The motor's coupling drives a milling spindle through this hub on the end of the shaft: 18 N m at up to 12,000 rpm. Distances in mm behind the hub's front face.

- Shaft: 50.03 across, ending at 33; hollow, with an M39 × 1.5 thread inside.
- A plug screws into that thread from behind. Its head, 57 across and 7 thick, must clamp the hub and not the shaft's end.
- In front a collar, 76 to 82 across, leans on the hub. With the shaft stopped it pushes rearward with up to 17.3 kN.
- Coupling: 0.7 kg, six M6 screws on circle 70, face at 78.
- The hub overhangs the bearings, so its weight lowers the shaft's bending speed.
- Yearly need: 400.

Torque alone would allow a light part; the 17.3 kN from the collar asks for a solid front. So the first 34 mm is a thick ring, 84 mm outside, shrunk on the shaft with 0.03 mm of interference. That grips with about 300 N m and needs no key.

The ring ends 1 mm behind the shaft, so the plug's head bears on the hub. It does so on about 450 mm², at 38 MPa. A 58 mm recess lets the plug in from behind.

Between 35 and 66 mm the hub carries only the coupling and its torque, so it is hollowed to 76 mm, which saves 0.46 kg. The last 12 mm is a flange with six M6 holes tapped through into the hollow. A shallow groove runs round the outside at 60 mm and leaves a wall of 2.5 mm.

It is turned from 42CrMo4, ground in the bore and balanced.

The part in FreeCAD (millimetres):

```python
"""Tail hub."""

import FreeCAD as App
import Part
from FreeCAD import Vector

EDGE = 0.5
M6 = (6, 1)
TAIL_D = 50
HUB_D = 84
HUB_L = 78
HUB_GROOVE = (81, 4.15, 60)
HOLLOW_D = 76
RECESS_D, RECESS_AT, HOLLOW_FROM, HOLLOW_TO, COUPLING_CIRCLE, COUPLING_ANGLES = 58, 34, 35, 66, 70, range(30, 360, 60)


def section(corners):
    """Half the section of a turned piece, from diameters and heights."""
    points = [Vector(d / 2, 0, z) for d, z in corners]
    return Part.Face(Part.makePolygon(points + points[:1]))


def tapped_hole(thread, depth, place):
    """Cutter for a countersunk hole that goes down from its place."""
    d = thread[0]
    down = Vector(0, 0, -1)
    sink_r = d / 2 + EDGE
    hole = Part.makeCylinder(d / 2, depth, place, down)
    return hole.fuse(Part.makeCone(sink_r, 0, sink_r, place, down))


groove_d, groove_width, groove_middle = HUB_GROOVE
hub = section([
    (TAIL_D + 2 * EDGE, 0),
    (HUB_D - 2, 0),
    (HUB_D, 1),
    (HUB_D, groove_middle - groove_width / 2),
    (groove_d, groove_middle - groove_width / 2),
    (groove_d, groove_middle + groove_width / 2),
    (HUB_D, groove_middle + groove_width / 2),
    (HUB_D, HUB_L - 1),
    (HUB_D - 2, HUB_L),
    (RECESS_D + 2 * EDGE, HUB_L),
    (RECESS_D, HUB_L - EDGE),
    (RECESS_D, HOLLOW_TO),
    (HOLLOW_D, HOLLOW_TO),
    (HOLLOW_D, HOLLOW_FROM),
    (RECESS_D, HOLLOW_FROM),
    (RECESS_D, RECESS_AT),
    (TAIL_D + 2 * 0.3, RECESS_AT),
    (TAIL_D, RECESS_AT - 0.3),
    (TAIL_D, EDGE),
]).revolve(Vector(0, 0, 0), Vector(0, 0, 1), 360)

# for the motor's disc coupling
hole = tapped_hole(M6, HUB_L - HOLLOW_TO, Vector(COUPLING_CIRCLE / 2, 0, HUB_L))
hub = hub.cut([hole.rotated(Vector(0, 0, 0), Vector(0, 0, 1), angle) for angle in COUPLING_ANGLES])

result = hub
Part.show(result)
```
